A wire feeder on a robot arm is live at welding voltage, 38 V in use and higher before the arc strikes. The steel bracket that it bolts to is earthed through the arm. Design what goes between the two, so that no weld current finds its way into the arm's bearings.

Datum is the middle of the feeder's foot, which is flat, 200 × 160 mm, with 16 mm corner radii. Four M8 screws at (±75, ±55) pass through insulating bushes 11.5 mm outside. The feeder's motor neck, 78 mm across, goes through the middle into an 84 mm hole in the bracket. The feeder weighs 7 kg and moves with the arm, so the joint must stay tight under its screws. Expect metal dust and warmth. 60 a year.

It has to insulate and yet not creep under four M8 screws, or the feeder works loose. Phenolic laminate does both; a soft plastic or rubber sheet would relax. 3 mm is ample for the voltage and stiff enough to handle.

The outline is 210 × 170, 5 mm beyond the foot all round. Metal dust would have to bridge that ledge before foot and bracket connect round the outside. The corners are rounded at 20 mm, which keeps the ledge close to even.

The middle hole is 80 mm: 1 mm clear of the motor neck all round, and 2 mm inside the bracket's edge. If the feeder is fitted off-centre, the neck touches laminate before it touches steel. Neck and bracket are only 3 mm apart here, less than the ledge outside, so dust would bridge this gap first: blow it out whenever the feeder is cleaned. The four screw holes are 12 mm for the bushes. The plate is flat, so a router cuts it from sheet in one set-up. It needs no coating.

The model, in FreeCAD:

```python
"""Feeder insulator. It lies on the bracket at z = 0; the feeder's foot, the brief's datum, is on its upper face at z = 3."""

import FreeCAD as App
import Part
from FreeCAD import Vector


def both(size):
    return (-size / 2, size / 2)


def block(x, y, z, r):
    """A block between (from, to) on each axis, with upright corners of radius r."""
    box = Part.makeBox(x[1] - x[0], y[1] - y[0], z[1] - z[0], Vector(x[0], y[0], z[0]))
    upright = [e for e in box.Edges if e.BoundBox.ZLength > (z[1] - z[0]) / 2]
    return box.makeFillet(r, upright)


FEEDER_SIZE = (200, 160, 96)
FEEDER_SCREWS = (both(150), both(110))
INSULATOR_T = 3
INSULATOR_RIM = 5
INSULATOR_HOLE = 80
BUSH_HOLE = 12


def make_feeder_insulator():
    plate = block(both(FEEDER_SIZE[0] + 2 * INSULATOR_RIM), both(FEEDER_SIZE[1] + 2 * INSULATOR_RIM), (0, INSULATOR_T), 20)
    xs, ys = FEEDER_SCREWS
    holes = [Part.makeCylinder(BUSH_HOLE / 2, INSULATOR_T + 2, Vector(x, y, -1)) for x in xs for y in ys]
    holes.append(Part.makeCylinder(INSULATOR_HOLE / 2, INSULATOR_T + 2, Vector(0, 0, -1)))
    return plate.cut(holes)


result = make_feeder_insulator()
Part.show(result)
```
